- Frame at the front of a robot's plug holder; it carries a light board and closes the housing round it. 100 a year.
- Datum: holder's axis on the metal saddle's front face; y up, z forward.
- The housing's 2 mm shells end at z = 0. Outline: x = ±58, y = -55 to 89, corner radius 38.
- Board: 102 x 130 x 1.6, corner radius 31, centred in that outline, with its back at z = 5. Parts on its back need up to 3 mm.
- A clear lens seals through foam on the frame's front; its rim stands at z = 11.
- Three M3 screws clamp lens, board and frame to the saddle: (±36, 15) and (0, 30).
- Passing through: plug tail, 56 mm, at (0, -11); two camera barrels, 14 mm, at (±18, 52); two cable plugs at (±4.5, 73).
- Outdoors, IP54, light knocks against vehicles.

The frame combines a tray, posts, windows and a lip in one thin part. At this volume it is sintered in PA12, which needs no mould and stands knocks.

It continues the shells' outline for 10 mm, with a small bevel at the front. A pocket leaves 1 mm round the board and a 2 mm floor. Three 8 mm posts rise from the floor to z = 5, so the board rests on solid columns directly under its screws and keeps 3 mm free behind.

The wall round the pocket is 6 mm thick, 4.5 mm at the front after the bevel. That gives the lens foam a continuous seat at z = 10, where 1.5 mm foam is squeezed to 1 mm.

A lip 1.5 mm thick reaches 2.5 mm behind the shells' edge, with 0.7 mm of play, and hides the joint. Alone it wouldn't seal it: splashed water could pass through the 0.7 mm to the board, which would miss IP54. So a 2 mm bead of neutral silicone sealant is laid all round the lip as the shells are fitted, and fills the 0.7 mm; it also runs into the seams between the shells. Whenever the shells come off, the bead tears and is laid anew. The windows are 58 mm for the plug's tail, 15 mm for each camera barrel, and a 20 x 11 mm slot for the cable plugs.

The part in CadQuery (millimetres):

```python
"""Nose ring. The saddle's front face, z = 0 in the brief, lies at z = 98 here."""

import cadquery as cq

SIDES = (-1, 1)
CLEARANCE = {3: 3.4, 4: 4.5, 5: 5.5, 6: 6.6, 8: 9, 10: 11}
WRIST_END = -90
PITCH_BLOCK = (100, 84)
CAM_PLATE_Z = (44, 54)
PLUG_Z = -11
TAIL_D = 56
SADDLE = (44, 88, 49)
PRINT_WALL = 2
NOSE_ROWS = ((-88, -82, 73, 72, 48, 70), (-140, -72, 74, 70, 48, 67), (-190, -60, 83, 64, 43, 52), (-238, -55, 89, 58, 38, 38))
RING_T = 10
LENS_Y = 18
LENS_Z = 52

ROLL_FACE = PITCH_BLOCK[0] / 2 - WRIST_END
SADDLE_Z = (CAM_PLATE_Z[1], CAM_PLATE_Z[1] + SADDLE[0])
RING_SCREWS = ((-36, 15), (36, 15), (0, 30))


def nose_plan(row, inset=0.0, forward=0.0):
    x, y0, y1, w, lower, upper = row
    return (
        cq.Sketch()
        .rect(2 * (w - inset), y1 - y0 - 2 * inset)
        .vertices("<Y")
        .fillet(lower - inset)
        .reset()
        .vertices(">Y")
        .fillet(upper - inset)
        .reset()
        .moved(cq.Location(cq.Vector(0, (y0 + y1) / 2, -x - ROLL_FACE + forward)))
    )


def plate(sketch, amount):
    return cq.Workplane("XY").placeSketch(sketch).extrude(amount)


BOARD_Z = SADDLE_Z[1] + 5
BOARD_INSET = 7
BOARD_WINDOWS = [(0, PLUG_Z, TAIL_D + 4), *[(s * LENS_Y, LENS_Z, 17) for s in SIDES]]
BOARD_PLUG = (4.5, 73)  # its two sockets

front = NOSE_ROWS[-1]
rim = (
    cq.Workplane("XY")
    .placeSketch(nose_plan(front), nose_plan(front, 0, RING_T - 2), nose_plan(front, 1.5, RING_T))
    .loft(ruled=True)
)
rim = rim.cut(plate(nose_plan(front, BOARD_INSET - 1, PRINT_WALL), RING_T))

# a lip behind the shells' edge; sealant fills the 0.7 round it
lip = plate(nose_plan(front, PRINT_WALL + 0.7), -2.5).cut(plate(nose_plan(front, 2 * PRINT_WALL + 0.2), -2.5))
rim = rim.union(lip)

screws = cq.Workplane("XY", origin=(0, 0, BOARD_Z)).pushPoints(RING_SCREWS)
rim = rim.union(screws.circle(8 / 2).extrude(-3))

saddle_face = cq.Workplane("XY", origin=(0, 0, SADDLE_Z[1]))
for x, y, d in BOARD_WINDOWS:
    rim = rim.cut(saddle_face.moveTo(x, y).circle((d - 2) / 2).extrude(RING_T))
rim = rim.cut(
    cq.Workplane("XY", origin=(0, BOARD_PLUG[1], SADDLE_Z[1]))
    .slot2D(2 * BOARD_PLUG[0] + 2 * 5.5, 2 * 5.5)
    .extrude(RING_T)
)

ring_holes = (
    cq.Workplane("XY", origin=(0, 0, BOARD_Z))
    .pushPoints(RING_SCREWS)
    .circle(CLEARANCE[3] / 2)
    .extrude(-5)
)
rim = rim.cut(ring_holes)

result = rim
```
